A 1.6 kg drone lands on this bumper, on grass, at a sink rate of up to 1.4 m/s. The force on the airframe must stay below 250 N. The bumper is glued into a flat-bottomed socket in the belly, 32.2 mm wide and 86.2 mm long with 6.1 mm corners; the middle of the socket's floor is the datum. Below, it carries a bent shoe 18 mm wide and 1 mm thick. The shoe's inside radius is 15 mm, about a line 9 mm aft of the datum and 47.3 mm below it; from the bend one leg climbs forward at 52° and the other aft at 10°. A camera ball of 35 mm radius hangs 109 mm ahead, its lowest point level with the shoe's, and must keep its view. The bumper wears out and is replaced; 1,500 a year go into new aircraft.

The landing brings ½ × 1.6 × 1.4² = 1.57 J. A bumper that yields at 150 N takes that in 10.5 mm, well inside its height of 62 mm, and stays below the 250 N limit. I choose soft moulded bead foam, which springs back and can be thrown against grass many times. The yield force is an estimate of 150 to 200 N, to be tested.

The bumper does not guard the camera in a level landing: the ball hangs as low as the shoe, and strikes the ground while the bumper gives its 10.5 mm. No bumper to this brief can guard it: even at the full 250 N it must give 1.57 J / 250 N = 6.3 mm. The lead engineer must choose between two ways out:
- The aircraft always touches down with its tail at least 8° low. That lifts the ball 16 mm above the shoe's lowest point, and leaves about 5 mm. It would be asked of the autopilot's designer, and flights must show that the tail can be held so low at a sink rate of 1.4 m/s.
- The brief sets the shoe 16 mm lower, and I deepen the bumper to suit. That leaves as much in a level landing, but the shoe then hides the view aft down to 24° below the horizon, instead of 17°.

Until this is settled, the aircraft must land with its tail at least 8° low.

The seat is 32 × 86 mm, so 0.1 mm is free all round in the socket for the glue. A worn bumper is sliced off, and its rest scraped out, before the next is glued in. The sides taper by 5°, which frees the piece from its mould. A plain block would be much stronger at the seat than at the sole, and only its lower end would yield. A core 18 × 46 mm and 36 mm deep, open at the seat, evens out the section so that more of the height works. The underside follows the inside of the shoe, and its steep front ramp rides over tufts.

The model, in FreeCAD:

```python
"""Keel. Takes the landing. It is matt black, and lies so far aft that the camera looks past it."""

import math
import FreeCAD as App
import Part
from FreeCAD import Vector

PLY = 2  # the deck that the camera hangs from
PLATE = 2.28
PANEL = 1  # the shoe's thickness
KEEL_Y, KEEL_Z, KEEL_SIZE, KEEL_CORNER, KEEL_DRAFT = 177, -34, (32, 86), 6, 5  # a soft foam bumper; it gives 10.5 mm in a landing at 1.4 m/s
KEEL_CORE, KEEL_CORE_Y = (18, 46, 36), 11
SOLE_Y, SOLE_R, SOLE_RAMP, SOLE_RISE = 186, 16, 52, 10  # its lowest point is level with the ball's, and its sole lies flat when the tail is down
BALL_R = 35
TURRET_TOP = 40.5
PAN_MOTOR = dict(d=28, h=11.5, bore=7, spigot=10, holes=4, stator_pcd=19, rotor_pcd=16)
DAMPER = dict(d=6, h=6, thread=2, stud=2.5, deep=3)
PAN_FACE_Z = -PLY - DAMPER["h"] - PLATE
BALL_Z = PAN_FACE_Z - PAN_MOTOR["h"] - TURRET_TOP
CHORD_Z = BALL_R - BALL_Z  # held level, ball and keel just touch the floor


def sole(inset, flats=(100, 100)):
    """What lies above the keel's ramp, bend and sole, so far inside the shoe's outer face; about the bend's centre: u aft, v up."""
    r = SOLE_R - inset

    def turned(u, v, turn):
        return App.Rotation(Vector(1, 0, 0), turn).multVec(Vector(0, u, v))

    ramp, rise = ([turned(u, v, turn) for u, v in ((0, -r), (flat, -r), (flat, abs(flat)))] for turn, flat in ((-SOLE_RAMP, -flats[0]), (SOLE_RISE, flats[1])))
    bend = Part.Arc(ramp[0], turned(0, -r, (SOLE_RISE - SOLE_RAMP) / 2), rise[0]).toShape()
    sides = Part.makePolygon(rise + ramp[::-1])
    return Part.Face(Part.Wire([bend] + sides.Edges))


def outline(centres, r, z):
    """A closed outline at height z, rounded by r about its corners' centres, which run anticlockwise."""
    turn = 360 / len(centres)
    arcs = [Part.makeCircle(r, Vector(x, y, z), Vector(0, 0, 1), i * turn, (i + 1) * turn) for i, (x, y) in enumerate(centres)]
    edges = []
    for arc, following in zip(arcs, arcs[1:] + arcs[:1]):
        edges += [arc, Part.makeLine(arc.Vertexes[-1].Point, following.Vertexes[0].Point)]
    return Part.Wire(edges)


def drafted(centres, r, depth):
    """A solid from z = 0 down to the depth, narrowing by the keel's draft."""
    inset = depth * math.tan(math.radians(KEEL_DRAFT))
    return Part.makeLoft([outline(centres, r, 0), outline(centres, r - inset, -depth)], True, True)


SOLE = Vector(0, SOLE_Y - KEEL_Y, SOLE_R - CHORD_Z - KEEL_Z)  # the bend's centre, from the middle of the keel's seat

x, y = KEEL_SIZE[0] / 2 - KEEL_CORNER, KEEL_SIZE[1] / 2 - KEEL_CORNER
keel = drafted([(x, y), (-x, y), (-x, -y), (x, -y)], KEEL_CORNER, CHORD_Z + KEEL_Z)

above = sole(PANEL).translated(SOLE - Vector(KEEL_SIZE[0], 0, 0)).extrude(Vector(2 * KEEL_SIZE[0], 0, 0))
keel = keel.common(above)

y = (KEEL_CORE[1] - KEEL_CORE[0]) / 2
core = drafted([(0, KEEL_CORE_Y + y), (0, KEEL_CORE_Y - y)], KEEL_CORE[0] / 2, KEEL_CORE[2])
keel = keel.cut(core)  # the core evens out its section, so that more of its height yields

result = keel.removeSplitter()
Part.show(result)
```
